The armrest of an operator's seat is a bent round tube, 42.4 mm across, and the forearm needs something flatter to lie on. This piece goes on top of one arm of it. Measured back from the tube's open front end, the tube is straight for 285 mm before it bends. The side of the seat's backrest passes 45 mm from the tube's centre line. The operator rests his arm there for hours in work clothes, and he leans on it with up to 500 N, perhaps right at the edge, when he gets up. The seat rides on a crane in a wet, dusty mill. Each machine has two arms, so eight are needed a year.

A forearm wants width, and the backrest limits it. At 76 mm wide the plate reaches 38 mm from the tube's centre line, which leaves 7 mm to the backrest.

It is 250 mm long. That lies within the tube's straight part and covers its front end by 5 mm.

The corners have a radius of 30 mm, so the ends are nearly round and don't catch a sleeve.

For the thickness I take 6 mm. 500 N at the edge gives 19 Nm about the tube, and a strip only 76 mm long would bear that at 42 MPa. Mild steel S235 is plenty, and it welds to the tube along the line of contact without burning through.

It is a plain profile-cut piece with no holes, painted together with the armrest. Edges left square from cutting would be too sharp for a forearm that lies and leans on them with up to 500 N. So the upper edge is rounded to a radius of 2 mm all round, which leaves 72 mm of the width flat, and the lower edge is broken by 0.5 mm. Both are ground before painting.

CAD program (build123d, mm):

```python
"""Arm plate. The origin is in the middle of the plate and of its thickness, over the tube's centre line and 120 mm behind the tube's front end; X points forward, Z up."""

from functools import cache
from math import atan2, copysign, cos, degrees, dist, radians, sin
from build123d import *

def both(size):
    return (-size, size)


def polar(radius, angle, about=(0, 0)):
    return (about[0] + radius * cos(radians(angle)), about[1] + radius * sin(radians(angle)))


def slope(a, b):
    return degrees(atan2(b[1] - a[1], b[0] - a[0]))


def traced(stations):
    """A face through stations, each a point or the three points of an arc, joined by lines."""
    with BuildSketch() as sketch:
        with BuildLine():
            for here, after in zip(stations, stations[1:] + stations[:1]):
                if len(here) == 3:
                    ThreePointArc(*here)
                if dist(here[-1], after[0]) > 1e-6:
                    Line(here[-1], after[0])
        make_face()
    return sketch.sketch


def rounded_corner(before, corner, after, shift=0):
    """The arc that rounds a corner (x, y, radius), moved to the left by shift."""
    into, out = slope(before, corner), slope(corner, after)
    turn = (out - into + 180) % 360 - 180
    hand = copysign(1, turn)
    centre = polar(corner[2] / cos(radians(turn / 2)), into + turn / 2 + 90 * hand, corner)
    return [polar(corner[2] - hand * shift, into - 90 * hand + turn * k / 2, centre) for k in range(3)]


def outline(*corners):
    """A polygon through corners (x, y), or (x, y, radius) where they are rounded."""
    return traced([rounded_corner(corners[k - 1], c, corners[(k + 1) % len(corners)]) if len(c) == 3 else [c] for k, c in enumerate(corners)])


def panel(xs, ys, radius=0):
    corners = [(xs[0], ys[0]), (xs[1], ys[0]), (xs[1], ys[1]), (xs[0], ys[1])]
    return outline(*[(*c, radius) if radius else c for c in corners])


def plate(sketch, thickness, mode=Mode.ADD):
    extrude(sketch, thickness / 2, both=True, mode=mode)


@cache
def make_arm_plate():
    with BuildPart() as part:
        plate(panel(both(125), both(38), 30), 6)
        fillet(part.edges().group_by(Axis.Z)[-1], 2)  # the forearm lies and leans on the upper edge
        chamfer(part.edges().group_by(Axis.Z)[0], 0.5)
    return part.part


result = make_arm_plate()
```
